- Carries a gear reducer on top of a gripper's jaw base, keeps it true to the pinion's axis, and holds the shaft seal between greasy jaws and dry drive.
- Datum: the base's top face is z = 0; the reducer's face is at z = 5.
- Base: bore 26 mm, 4.4 deep, with an O-ring recess 27.5 mm across and 1.5 deep at its mouth. M3 threads at (±4, ±25), reached from above past the reducer.
- Reducer: body 42 mm across, spigot 22 × 2 mm, four M3 threads on a 35 mm circle at 45 degrees.
- Lip seal: 10 × 22 × 5 mm.
- Pinion hub: 15 mm across, up to z = -3.3.
- Torque: 9.1 N m, and about 23 in a collision. Motor heat also leaves this way.
- Room: a cavity of 54 × 62 mm with R11 corners.
- Number needed: 500 a year.

The reducer can only be screwed on from below, and the base only from above. So the two sets of screws are kept apart: countersunk ones under the reducer, and plain holes at y = ±25, where the heads clear its 42 mm body.

In a collision the reducer's screws, which lie closer in, see the most: 23 / (4 × 0.0175) = 330 N each, which is modest for M3.

The plate is 6061, which conducts the motor's heat into the base. It is 5 mm thick, 58 mm across and 44 over the flats, to fit the cavity. One 22 mm bore, 7.5 mm deep, takes both the seal and the reducer's spigot, so shaft and seal share an axis. A 19 mm opening leaves a shoulder under the seal and clears the pinion's hub.

The 25.96 mm spigot is turned in the same chucking as the through bore, and the seat is then bored true to that bore.

The part in FreeCAD (millimetres):

```python
"""Mounting plate."""

import math
import FreeCAD as App
import Part
from FreeCAD import Vector

CLEAR = {2: 2.2, 2.5: 2.9, 3: 3.4, 4: 4.5, 6: 6.6}
SUNK_HEAD = 2.24  # ISO 10642 head, in screw diameters
SUNK_BELOW = 0.1
LEAD_IN = 0.4
PILOT_PLAY = 0.04  # on the diameter, off the spigot
PLATE_D = 58
PLATE_W = 44
PLATE_T = 5
PLATE_SPIGOT_D = 26
PLATE_SPIGOT_H = 4
PLATE_SCREWS = [(x, y) for x in (-4, 4) for y in (-25, 25)]
SEAL_Z = -2.5
SEAL_SHOULDER_D = 19
SPIGOT_D = 22
REDUCER_PCD = 35


def on_circle(pcd, count, start):
    """Evenly spaced points on a pitch circle."""
    turns = [math.radians(start + 360 * k / count) for k in range(count)]
    return [(pcd / 2 * math.cos(a), pcd / 2 * math.sin(a)) for a in turns]


REDUCER_SCREWS = on_circle(REDUCER_PCD, 4, 45)


def rim(shape, d, z):
    """The round edges of that diameter at that height."""
    return [
        e
        for e in shape.Edges
        if isinstance(e.Curve, Part.Circle)
        and abs(e.Curve.Radius - d / 2) < 1e-3
        and abs(e.Curve.Center.z - z) < 1e-3
    ]


def sunk_d(size):
    """Mouth of a countersink."""
    return SUNK_HEAD * size + 2 * SUNK_BELOW


def flatted(d, across, height):
    """A round disc with two flats, square to x."""
    disc = Part.makeCylinder(d / 2, height)
    return disc.common(Part.makeBox(across, d + 2, height, Vector(-across / 2, -d / 2 - 1, 0)))


def make_mounting_plate():
    height = PLATE_SPIGOT_H + PLATE_T
    bottom = -PLATE_SPIGOT_H

    plate = flatted(PLATE_D, PLATE_W, PLATE_T)
    spigot = Part.makeCylinder((PLATE_SPIGOT_D - PILOT_PLAY) / 2, PLATE_SPIGOT_H, Vector(0, 0, bottom))
    plate = plate.fuse(spigot).removeSplitter()

    plate = plate.cut(Part.makeCylinder(SEAL_SHOULDER_D / 2, height + 2, Vector(0, 0, bottom - 1)))
    plate = plate.cut(Part.makeCylinder(SPIGOT_D / 2, PLATE_T - SEAL_Z, Vector(0, 0, SEAL_Z)))
    plate = plate.removeSplitter()

    edges = rim(plate, PLATE_SPIGOT_D - PILOT_PLAY, -PLATE_SPIGOT_H) + rim(plate, SPIGOT_D, PLATE_T)
    plate = plate.makeChamfer(LEAD_IN, edges)

    for x, y in PLATE_SCREWS + REDUCER_SCREWS:
        plate = plate.cut(Part.makeCylinder(CLEAR[3] / 2, height + 2, Vector(x, y, bottom - 1)))

    # 90 degree countersinks, open at the underside of the plate
    sunk_r = sunk_d(3) / 2
    for x, y in REDUCER_SCREWS:
        plate = plate.cut(Part.makeCone(sunk_r, 0, sunk_r, Vector(x, y, 0)))
    return plate


result = make_mounting_plate()
Part.show(result)
```
